- Job: outer side, top and bottom of a hollow bed beam that carries one guide rail of a sheet-feeding machine.
- Beam: 3,200 long, 416 high, 150 wide. An 8 mm plate closes its inner side. Datum: middle of the length, outer face, underside; right and left as seen from outside.
- A 50 mm wide rail seat is welded on top, 25 to 75 from the outer face, and needs flat ground.
- Two guide blocks, 500 apart, press down with 3 kN each. Feet stand 2,310 apart.
- Fitters must get an arm in through the outer face. Two covers, 1,060 x 220, sit 560 left and right, 240 up, each on six M6 screws at 0 and ±515 by ±97 from its centre.
- Three switches on top, two M3 screws each, 125 from the outer face: at 990 and 1,000 right, 852 and 862 right, 1,556 and 1,566 left.
- Oil and shocks. 60 a year.

The beam has to be stiff over 2,310 mm and cheap at 60 a year, so I fold one 8 mm S235 plate into a channel and leave the fourth side to the closing plate. That saves two long corner welds. With 6 kN at mid-span the closed box sags about 0.04 mm.

The inside bend radius is 12 mm, so the flat top starts 20 mm from the outer face, 5 mm before the rail seat. Both flanges stop at 142 mm, which leaves the last 8 mm for the closing plate.

Each cover hides two openings of 420 x 140 mm with 40 mm corner radii. I keep 94 mm of plate between them, which ties the upper and lower halves of the face together.

The plate is thick enough for direct threads, so the twelve M6 and six M3 holes are tapped and need no nuts inside the beam.

The part in CadQuery (millimetres):

```python
"""Rear shell, seen from outside with x to the right. x = 0 is the middle of its length and y = 0 its outer face; z counts from the floor, so the underside lies at z = 160."""

import cadquery as cq

BOTH = (-1, 1)
BED_L, BED_D, BED_LOW, BED_HIGH = 3200, 1690, 160, 576
BEAM_W, PLATE_T, SHELL_R = 150, 8, 12
COVER_X = (-560, 560)
COVER_Z = 400
COVER_HOLES = [(u, s * 97) for u in (-515, 0, 515) for s in BOTH]
X_TRAVEL = 2500
TRIP = 3
X_FLAG_W = 50  # length of the moving steel flag that the switches on this beam sense
SWITCH_HOLES = (-12, -2)
SWITCH_EYE = 10
X_FLAG = (300, 1565)
X_SWITCHES = [X_FLAG[0] - SWITCH_EYE + at for at in (-X_TRAVEL / 2 - TRIP - X_FLAG_W / 2, -X_TRAVEL / 2 + 110, X_TRAVEL / 2 + TRIP + X_FLAG_W / 2)]  # limit, home, limit


def folded_shell():
    """The folded outer side of a box beam."""
    depth, height = BEAM_W - PLATE_T, BED_HIGH - BED_LOW
    inside = (
        cq.Workplane("XY", origin=(0, PLATE_T, BED_LOW + PLATE_T))
        .box(BED_L, depth, height - 2 * PLATE_T, centered=(True, False, False))
        .edges("|X and <Y")
        .fillet(SHELL_R)
    )
    return (
        cq.Workplane("XY", origin=(0, 0, BED_LOW))
        .box(BED_L, depth, height, centered=(True, False, False))
        .edges("|X and <Y")
        .fillet(SHELL_R + PLATE_T)
        .cut(inside)
    )


covers = cq.Workplane("XZ", origin=(0, 0, COVER_Z))
hand_holes = (
    covers.pushPoints([(x + s * 257, 0) for x in COVER_X for s in BOTH])
    .rect(420, 140)
    .extrude(-PLATE_T)
    .edges("|Y")
    .fillet(40)
)
cover_holes = (
    covers.pushPoints([(x + u, v) for x in COVER_X for u, v in COVER_HOLES])
    .circle(6 / 2)
    .extrude(-PLATE_T)
)
switch_holes = (
    cq.Workplane("XY", origin=(0, 0, BED_HIGH))
    .pushPoints([(-x - u, BED_D - X_FLAG[1]) for x in X_SWITCHES for u in SWITCH_HOLES])
    .circle(3 / 2)
    .extrude(-PLATE_T)
)

result = folded_shell().cut(hand_holes).cut(cover_holes).cut(switch_holes)
```
